Design the removable roof of an indoor transformer cabinet that has to keep dripping water out. It rests on the tops of two side panels, whose outer faces are 710 apart; the front and rear covers' faces are 535 apart. Seen from the middle of the cabinet, M6 threads sit in each side panel at 180 to front and rear, 33 below its top.

Hot air leaves at front and rear through openings whose lower edge is 128 below the side panels' tops. At least 70 of that height must stay open. The slotted faces of two guards, welded to its underside, reach 55 below the same level and should be hidden from outside. One person lifts it off, so with about 1.2 kg of guards it must stay under 10 kg. Yearly need: 300.

A shallow tray turned upside down does this: water runs off past the walls. I choose 1.5 mm DC01 steel, laser-cut and folded on four sides, 715 x 542 outside. That leaves 1 mm a side over the side panels and 2 mm over the covers' faces, enough to drop it on by hand.

The flanges are 57 deep. They reach the lower edge of the guards' faces and hide them, and 73 mm of the vent stays open below. The front and rear flanges run the full width and cover the ends of the side ones, so the corner seams, 0.3 wide, don't show from the front. At the corners the flanges start 1 mm below the top bends, which keeps the folds apart.

Four 8 mm holes take M6 screws with play. The lid alone weighs about 6.2 kg, so with its guards it is near 7.4. Powder coat follows the welding.

CAD program (OpenSCAD, mm):

```openscad
// Lid. Its top lies on z = 0; the front and rear flanges close over the ends of the side flanges.

$fn = 96;

WIDTH = 710;
HEIGHT = 910;
DEPTH = 535;
COVER_T = 1.5;
CORNER_GAP = 0.3;
FLANGE_GAP = 1;
COVER_HOLE = 8;  // for M6, with play across the bends
LID_H = 57;
LID_PLAY = 1;
LID_D = DEPTH + 7;
LID_W = WIDTH + 2 * (LID_PLAY + COVER_T);
LID_SCREW_YS = [-180, 180];
LID_SCREW_Z = 875;

x = LID_W / 2;
y = LID_D / 2;
bend = 2 * COVER_T;  // outside radius; the inside radius is COVER_T
eps = 0.1;

function arc(centre, r, from, to, steps = $fn / 4) =
    [for (i = [0:steps])
        let (a = from + (to - from) * i / steps)
        centre + r * [cos(a), sin(a)]];

// Section of a sheet with both ends bent down, from -half to half.
module bent(half) {
    right = [half - bend, -bend];
    left = [-half + bend, -bend];
    polygon(concat(
        [[half, -LID_H]],
        arc(right, bend, 0, 90),
        arc(left, bend, 90, 180),
        [[-half, -LID_H], [-half + COVER_T, -LID_H]],
        arc(left, bend - COVER_T, 180, 90),
        arc(right, bend - COVER_T, 90, 0),
        [[half - COVER_T, -LID_H]]
    ));
}

// Upright strip that stands on the lower edge of the flanges.
module strip(size_x, size_y) {
    translate([-size_x / 2, -size_y / 2, -LID_H])
        cube([size_x, size_y, LID_H - bend - FLANGE_GAP]);
}

difference() {
    union() {
        rotate([90, 0, 0])
            linear_extrude(height = 2 * (y - bend), center = true)
                bent(x);
        rotate([90, 0, 90])
            linear_extrude(height = 2 * (x - bend), center = true)
                bent(y);
        for (side = [-1, 1]) {
            translate([0, side * (LID_D - COVER_T) / 2, 0])
                strip(LID_W, COVER_T);
            translate([side * (LID_W - COVER_T) / 2, 0, 0])
                strip(COVER_T, LID_D - 2 * (COVER_T + CORNER_GAP));
        }
    }
    for (at = LID_SCREW_YS)
        translate([0, at, LID_SCREW_Z - HEIGHT])
            rotate([0, 90, 0])
                cylinder(h = LID_W + 2 * eps, r = COVER_HOLE / 2, center = true);
}
```
